We need the link between a robot's forearm hub and its wrist. The two faces it joins are 198 mm apart, parallel and coaxial. Both are 157 mm across, with a 100 mm pilot bore 5 mm deep, eight M8 threads on a 134 mm circle starting at 22.5°, and an 8 mm diamond dowel on the same circle at 90°, which only clocks. Screws can only go in from your side.

A coil of 6 mm motor leads, four turns and 74 mm across at mid-travel, winds and unwinds inside by half a turn each way. At the wrist end a rubber bush, 92.6 mm in diameter and 12 mm thick, grips the leads. The floor of the wrist's pilot bore must squeeze it to 10.5 mm.

Loads reach 580 N m in bending and 185 N m in torsion. Weight here costs payload. Powder and spray outside. 300 a year, no dies.

Cut from solid bar, more than three quarters of this piece would end as chips. I cast it in A356 round a sand core, then turn both ends and drill them in a jig.

The tube is 102 mm outside and 86 mm inside, so the coil has 6 mm of room all round at mid-travel. Unwound by half a turn, its mean diameter grows from 68 to 68 × 4 / 3.5 ≈ 78 mm. The coil is then 84 mm across and still clears the bore, but only by about 1 mm all round, so the bore can't be made smaller. With the 8 mm wall, 580 N m gives 580,000 / 51,500 ≈ 11 MPa. That is low for A356 and leaves the link stiff.

The flanges are 157 mm across and 13 mm thick. Their backs are turned flat for the M8 heads, and the most loaded screw takes 4 × 580 / (8 × 0.134) ≈ 2.2 kN.

A 4 mm spigot at each end centres the joint, and a reamed 8 mm hole clocks it. The bush seat is 92 mm wide, so it grips the rubber, and 9.5 mm deep. With the 1 mm left under the spigot, that gives 10.5 mm. Both ends have the same profile.

CAD program (build123d, mm):

```python
"""Forearm tube."""

import math
from collections import namedtuple
from build123d import *

LEAD_IN, PLAY, WIDE_PLAY = 0.8, 0.06, 0.12  # chamfer of a seat; a pilot's clearance, up to 100 across and beyond
EDGE_BREAK = 0.4  # chamfer of the cut edges that a hand meets
CLEAR = {3: 3.4, 4: 4.5, 5: 5.5, 6: 6.6, 8: 9, 10: 11, 12: 13.5, 16: 18}
LINK_DOWEL = (8, 20)
DRILL_POINT, REAM_SPARE = 140, 0.5
BUSH_SEATED = 10.5
TUBE_Z, FORE_D, FORE_BORE, FORE_FLANGE, FORE_FLANGE_T, FORE_PCD, FORE_PILOT, FORE_PILOT_H = (260, 458), 102, 86, 157, 13, 134, 100, 4
FORE_BUSH_SEAT = 92


def top(z, x=0, y=0):
    return Plane((x, y, z), (1, 0, 0), (0, 0, 1))


def under(z, x=0, y=0):
    return Plane((x, y, z), (1, 0, 0), (0, 0, -1))


def polar(r, angle):
    return r * math.cos(math.radians(angle)), r * math.sin(math.radians(angle))


def ring(pcd, count, start=0):
    return [polar(pcd / 2, start + 360 * k / count) for k in range(count)]


def corners(points):
    """Start, middle and end of each corner (u, v, r) of an outline: r rounds it, -r chamfers it."""
    out = []
    for before, point, after in zip(points[-1:] + points[:-1], points, points[1:] + points[:1]):
        p, r = Vector(point[:2]), point[2] if len(point) > 2 else 0
        u, v = (Vector(before[:2]) - p).normalized(), (Vector(after[:2]) - p).normalized()
        half = math.radians(u.get_angle(v)) / 2
        back = r / math.tan(half) if r > 0 else -r
        out.append((p + u * back, p + (u + v).normalized() * (r / math.sin(half) - r) if r > 0 else None, p + v * back))
    return out


def outline(points, plane=Plane.XY):
    """A sketch on the plane through these corners."""
    bends = corners(points)
    with BuildSketch(plane) as sketch:
        with BuildLine():
            for (start, middle, end), following in zip(bends, bends[1:] + bends[:1]):
                if middle:
                    ThreePointArc(start, middle, end)
                elif (end - start).length > 1e-6:
                    Line(start, end)
                if (following[0] - end).length > 1e-6:
                    Line(end, following[0])
        make_face()
    return sketch.sketch


def turned(profile, plane=Plane.XY):
    """Revolves the half section (r, z) about the plane's normal."""
    with BuildPart() as solid:
        revolve(outline(profile, Plane(plane.origin, plane.x_dir, -plane.y_dir)), Axis(plane.origin, plane.z_dir))
    return solid.part


Holes = namedtuple("Holes", "kind plane spots d depth pitch cored", defaults=(0, 0))


def cleared(plane, spots, screw, wall):
    return Holes("drill", plane, spots, CLEAR[screw], wall + 1)


def pilot_r(d):
    """Radius of a pilot that slides into a bore of d."""
    return (d - (PLAY if d <= 100 else WIDE_PLAY)) / 2


def hole_tools(*patterns):
    """The metal that these hole patterns take out."""
    tools = []
    for h in patterns:
        r, core = h.d / 2, (h.d - h.pitch) / 2
        point = core / math.tan(math.radians(DRILL_POINT / 2))
        pilot = h.depth + 3 * h.pitch
        side = {
            "drill": [(0, 0), (r, 0), (r, -h.depth), (0, -h.depth - point)],
            "ream": [(0, 2), (r, 2), (r, -h.depth), (r - 0.1, -h.depth), (r - 0.1, -h.depth - REAM_SPARE), (0, -h.depth - REAM_SPARE - point)],
            "tap": [(0, 2), (r, 2), (r, -h.depth), (core, -h.depth), (core, -pilot), (0, -pilot - point)],
            "bore": [(0, 0), (r + LEAD_IN, 0), (r, -LEAD_IN), (r, -h.depth), (0, -h.depth)],
            "recess": [(0, 0), (r, 0), (r, -h.depth), (0, -h.depth)],
            "sink": [(0, h.depth), (r, h.depth), (r, 0), (0, 0)],
        }[h.kind]
        tool = turned(side)
        tools += [h.plane.location * Pos(u, v) * tool for u, v in h.spots]
    return tools


FORE_SPOTS = ring(FORE_PCD, 8, 22.5)
FORE_DOWEL_SPOT = (0, FORE_PCD / 2)
FORE_HALF, FORE_COLLAR = (TUBE_Z[1] - TUBE_Z[0]) / 2, 58
FORE_BACK, FORE_BUSH_Z = FORE_HALF - FORE_FLANGE_T, FORE_HALF + FORE_PILOT_H + 1 - BUSH_SEATED  # the wrist's seat squeezes the bush
FORE_END = [(FORE_D / 2, FORE_BACK - 3, 6), (FORE_COLLAR, FORE_BACK - 3), (FORE_COLLAR, FORE_BACK), (FORE_FLANGE / 2, FORE_BACK, -EDGE_BREAK), (FORE_FLANGE / 2, FORE_HALF, -0.5), (pilot_r(FORE_PILOT), FORE_HALF),
            (pilot_r(FORE_PILOT), FORE_HALF + FORE_PILOT_H, -0.8), (FORE_BUSH_SEAT / 2, FORE_HALF + FORE_PILOT_H, -0.8), (FORE_BUSH_SEAT / 2, FORE_BUSH_Z), (FORE_BORE / 2, FORE_BUSH_Z)]
FORE_HOLES = [holes for plane, side in ((top(FORE_HALF), 1), (under(-FORE_HALF), -1)) for holes in (
    cleared(plane, FORE_SPOTS, 8, FORE_FLANGE_T), Holes("ream", plane, [(0, side * FORE_DOWEL_SPOT[1])], LINK_DOWEL[0], FORE_FLANGE_T + 1))]


def both_ends(end):
    return end + [(r, -z, *corner) for r, z, *corner in reversed(end)]


with BuildPart() as tube:
    add(turned(both_ends(FORE_END)))
    add(hole_tools(*FORE_HOLES), mode=Mode.SUBTRACT)

result = tube.part
```
